- Opens crown caps (32 mm across, 6 mm high) and cans with seams up to 3.2 mm high and 1 to 1.5 mm thick. Folds into a pocket handle.
- Datum: its 2.6 mm pivot pin; h runs into the handle, v to its back. The channel is 1.5 mm deep and open at the front. The handle's front edge lies at v = -7.7, the channel's 0.6 mm further in.
- A spring stops and holds it. Open, the tang meets a face at v = 4 and the spring's end, 3.8 mm outward of the pivot. Shut, it lands on the spring at h = 13.2, v = 3.1. It may lift the spring 0.5 mm.
- A 3.8 mm stud head travels in the channel from h = 17.5 to 21.5 at v = 2.45; the shut tool must clear it.
- Another tool's neck crosses the channel beyond h = 48.
- Levering: 2 N m at the pivot. A fingernail must reach it when shut.
- Wet use, 200,000 a year.

A flat blank with every hook in its outline is the cheapest opener, so it is 1.5 mm 420 stainless, filling the channel, hardened to 47 HRC. Only the beak is ground, at 35 degrees, to pierce the lid.

The cap throat lies near the pivot and the can throat behind the beak. About 3.8 mm of metal remains above each throat. The moment grows from the pivot to the hook that bears. With the hand 50 mm behind the pivot and a can's rim 30 mm ahead of it, it reaches 2 x 80 / 50 = 3.2 N m: 3,200 / (1.5 x 3.8² / 6) = 890 MPa, against a yield of about 1,300 MPa at 47 HRC. The throats are round, which also helps in the quench.

The tip is 43 mm from the pivot, short of the neighbouring neck. Shut, the cap throat faces the stud head and leaves it free. The tool opens 8 degrees past straight and swings 175 degrees, so it shuts leaning outward and its milled nick stands about 2.5 mm outside the handle.

The tang has a 4.5 mm heel for the 0.5 mm lift, and its shoulder takes the levering on the spring's end. The rounded rim hook may slip on a 1 mm seam; that needs a test.

CAD program (CadQuery, mm):

```python
"""Opener, drawn about its pivot: it points along +x, with its back at +y.
So x and y turn with the tool. When it is open, x runs out of the handle, against h, and 8 degrees toward v."""

from math import cos, radians, sin, sqrt, tan
import cadquery as cq

WIDTH = 19.5
HOLE_D = 2.7
LOWER_T = 1.5
FLAT, SHOULDER, RELIEF, CORNER_R = 4, 3.8, 0.25, 0.4  # from the pivot to the spring's face and to its end
SHORT_HEEL = 4.5
OPENER_KICK = (13.2, 3.1)
OPENER_SWING = 175
OPENER_SET = 8  # it opens so far past straight, and shuts with its nick outside the handle
NICK_R, NICK_TILT, NICK_W = 50, 15, 2.5  # a nick is milled, as the dies strike no pocket so deep
OPENER_BACK, BACK_FROM, BACK_TO, HOOK_R, HOOK_WAY = 4.6, 8, 30, 1.05, -9
CAP_THROAT = [(10.6, -3.5), (9.9, -1.7), (12, 0.5), (17.5, -0.1), (22.4, -3), (26.2, -6.6), (30.2, -6.9)]
CAN_THROAT = [(28.6, -4), (27.8, -1.6), (30.4, 0.6), (33.5, 0.4)]
BEAK, BEAK_LAND, BEAK_ANGLE = (42.6, -6), 2, 35
OPENER_NICK = (29, 3.8, 0.5)
UTENSIL_SHOULDER = 6.4


def turn(point, angle):
    """The point turned about the pivot, in degrees."""
    (x, y), a = point, radians(angle)
    return x * cos(a) - y * sin(a), x * sin(a) + y * cos(a)


def tang(heel_r, swing, kick, shoulder, past=0):
    """The corners from the shoulder to the heel, and from the heel to the kick.
    The spring presses one corner of the heel to hold the shoulder on its end, or the other to hold the kick on its face."""
    corner = sqrt(heel_r**2 - FLAT**2)
    opened = [turn(p, -past) for p in ((SHOULDER + 1, shoulder), (SHOULDER, shoulder), (SHOULDER, FLAT - RELIEF), (-corner, FLAT))]
    shut = [turn(p, swing - past) for p in ((corner, FLAT), (-SHOULDER, FLAT - RELIEF), (-kick[0], kick[1]))]
    return opened, shut


def smooth(outline, points, start, end):
    """Draws a curve on through the points that starts and ends in these directions, in degrees."""
    tangents = [turn((1, 0), way) for way in (start, end)]
    return outline.spline(points, tangents=tangents, scale=False, includeCurrent=True)


def nick(x, y, depth):
    """A crescent in the face z = 0, with its ledge toward the back."""
    tilt = radians(NICK_TILT)
    plane = cq.Plane(origin=(x, y, depth), xDir=(1, 0, 0), normal=(0, -cos(tilt), -sin(tilt)))
    return cq.Workplane(plane).center(0, -NICK_R).circle(NICK_R).extrude(NICK_W)


def opener_blank():
    opened, shut = tang(SHORT_HEEL, OPENER_SWING, OPENER_KICK, UTENSIL_SHOULDER, OPENER_SET)
    kick = shut[-1]

    # the inner ends of the two hooks
    dx, dy = turn((0, 2 * HOOK_R), HOOK_WAY)
    cap_hook = (kick[0] + dx, kick[1] + dy)
    dx, dy = turn((0, -HOOK_R), 170)
    rim_hook = (CAP_THROAT[-1][0] + dx, CAP_THROAT[-1][1] + HOOK_R + dy)

    outline = cq.Workplane("XY").moveTo(*opened[0])
    outline = smooth(outline, [(BACK_FROM, OPENER_BACK)], -OPENER_SET, 0)
    outline = (
        outline.lineTo(BACK_TO, OPENER_BACK)
        .tangentArcPoint(BEAK, relative=False)
        .lineTo(*CAN_THROAT[-1])
    )
    outline = smooth(outline, [*CAN_THROAT[-2::-1], rim_hook], 170, -10)
    outline = outline.tangentArcPoint(CAP_THROAT[-1], relative=False)
    outline = smooth(outline, [*CAP_THROAT[-2::-1], cap_hook], 180, HOOK_WAY)
    outline = (
        outline.tangentArcPoint(kick, relative=False)
        .lineTo(*shut[1])
        .lineTo(*shut[0])
        .threePointArc((-SHORT_HEEL, 0), opened[3])
        .lineTo(*opened[2])
        .lineTo(*opened[1])
        .close()
    )
    corners = [cq.selectors.NearestToPointSelector((x, y, LOWER_T / 2)) for x, y in opened[1:3]]
    return outline.extrude(LOWER_T).edges(corners[0] + corners[1]).fillet(CORNER_R)


def beak_edge():
    """Where the beak's bevel starts, and the way it runs."""
    way = (cq.Vector(*BEAK) - cq.Vector(*CAN_THROAT[-1])).normalized()
    return cq.Vector(*CAN_THROAT[-1]) + way * BEAK_LAND, way


start, way = beak_edge()
bevel = (
    cq.Workplane(cq.Plane(origin=start, xDir=cq.Vector(-way.y, way.x, 0), normal=way))
    .polyline([(-1, 0), (LOWER_T / tan(radians(BEAK_ANGLE)), 0), (0, LOWER_T), (-1, LOWER_T)])
    .close()
    .extrude(WIDTH)
)
pivot_hole = cq.Workplane("XY").circle(HOLE_D / 2).extrude(LOWER_T)

result = opener_blank().cut(bevel).cut(nick(*OPENER_NICK)).cut(pivot_hole)
```
